Design the running surface of a warehouse vehicle's drive wheel: 230 mm across when new, 600 a year.

It sits on a cast iron core 185 mm across and 75 mm wide. From the core's middle plane, three grooves 6 mm wide and 2 mm deep run round the rim at -22, 0 and 22 mm. A gear housing stands 4.5 mm from one side of the core and 4.5 mm above the new tread.

The wheel carries 14.7 kN at 1.04 m/s, pulls with up to 2.6 kN and brakes with 4.2 kN. It is also steered while standing still. The floor is smooth concrete and may not be marked. The tread must never creep round the core.

The load is high for a tyre this narrow, so the tread is a hard cross-linked polyurethane rubber, 93 Shore A, chosen also to leave no black marks. It is cured in a hot two-part mould directly on the core, whose rim is first blasted and primed. That makes bond and shape in one step.

Braking pulls on the bond with 4.2 kN × 115/92.5 = 5.2 kN. Spread over the rim's π × 185 × 75 mm that is 0.12 MPa on average, though more under the contact. The rubber also fills the three grooves, which key it against sliding off sideways.

It is 22.5 mm thick. Each side leans in by 2.5 mm towards the floor, which leaves room for the bulge under load beside the housing. The edges are rounded to 3 mm, so that they do not tear when the wheel is turned on the spot.

The model, in CadQuery:

```python
"""Tread. Cross-linked polyurethane, 93 Shore A, cured hot on the blasted and primed core; it fills the rim's grooves.

The wheel's axis is Z, and the core's middle plane lies at z = 3 (WHEEL_X)."""

import cadquery as cq

WHEEL_D, WHEEL_W, WHEEL_X = 230, 75, 3
TREAD_LEAN, TREAD_EDGE = 2.5, 3
CORE_D = 185
RIM_GROOVES, RIM_GROOVE_STEP, RIM_GROOVE_W, RIM_GROOVE_DEEP = 3, 22, 6, 2  # they key the tread
WHEEL_IN_X, WHEEL_OUT_X = WHEEL_X - WHEEL_W / 2, WHEEL_X + WHEEL_W / 2

RIM_GROOVE_PLACES = [WHEEL_X + (k - (RIM_GROOVES - 1) / 2) * RIM_GROOVE_STEP for k in range(RIM_GROOVES)]

tread = (
    cq.Workplane("XZ")
    .polyline([
        (CORE_D / 2, WHEEL_IN_X),
        (WHEEL_D / 2, WHEEL_IN_X + TREAD_LEAN),
        (WHEEL_D / 2, WHEEL_OUT_X - TREAD_LEAN),
        (CORE_D / 2, WHEEL_OUT_X),
    ])
    .close()
    .revolve(360, (0, 0, 0), (0, 1, 0))
    .edges(cq.selectors.RadiusNthSelector(-1))
    .fillet(TREAD_EDGE)
)

for x in RIM_GROOVE_PLACES:
    tread = tread.union(
        cq.Workplane("XY", origin=(0, 0, x - RIM_GROOVE_W / 2))
        .circle(CORE_D / 2)
        .circle(CORE_D / 2 - RIM_GROOVE_DEEP)
        .extrude(RIM_GROOVE_W)
    )

result = tread
```
